The coil of a solenoid valve needs a former for 3300 turns of 0.212 mm enamelled wire, wound to no more than 25 mm in diameter, with the bare copper filling at most 0.7 of the winding space. It slides over a steel core and sleeve 12 mm in diameter and stands in a steel housing with a 27 mm bore; its upper end meets the housing's roof, and a 20 mm silicone ring presses on its lower end 36 mm below. The coil is 102 ohms and carries up to 0.12 A, in surroundings of 0 to 50 °C, and 1,000 formers are used a year.

Winding space decides the walls. Between the 14.6 mm barrel and the 25 mm limit there are 5.2 mm, over 33.2 mm of length, or 173 mm². The wire's copper takes 3300 x π/4 x 0.212² = 116 mm², a fill of 0.67. A barrel wall 0.8 mm thicker would raise that to 0.80, over the limit.

The former is moulded in glass-filled PBT, which insulates the wire from the steel and stands the heat of 0.12² x 102 = 1.5 W. The mould opens across the axis, and a pin drawn along it forms the bore. For that pin the bore has 0.6° of draft: it widens from 12.2 mm to 12.95 mm, and the barrel's wall goes from 1.2 to 0.8 mm.

The end cheeks taper from about 1.4 mm at the barrel to 1.1 mm at the rim, so the mould halves release. At 26.4 mm in diameter they stand above the winding and clear the housing by 0.3 mm all round.

The model, in build123d:

```python
"""Bobbin."""

from math import radians, tan
from build123d import *

PLAY = 0.2
CORE_D = 12
BOBBIN_D = 26.4
BOBBIN_H = 36
BARREL_D = 14.6
CHEEK = 1.4
DRAFT = 0.6
STAND = (Align.CENTER, Align.CENTER, Align.MIN)
CUT = Mode.SUBTRACT


def cone(d0, d1, z0, z1, mode=Mode.ADD):
    with Locations((0, 0, z0)):
        Cone(d0 / 2, d1 / 2, z1 - z0, align=STAND, mode=mode)


slope = tan(radians(DRAFT))
r, barrel, cheek = (CORE_D + PLAY) / 2, BARREL_D / 2, BOBBIN_D / 2
outer, inner = (cheek - r) * 2 * slope, (cheek - barrel) * 2 * slope
half = [(r, 0), (cheek, outer), (cheek, CHEEK - inner), (barrel, CHEEK)]
with BuildPart() as p:
    with BuildSketch(Plane.XZ):
        Polygon(*half, *[(x, BOBBIN_H - z) for x, z in reversed(half)], align=None)
    revolve()
    cone(2 * r, 2 * (r + BOBBIN_H * slope), 0, BOBBIN_H, CUT)

result = p.part
```
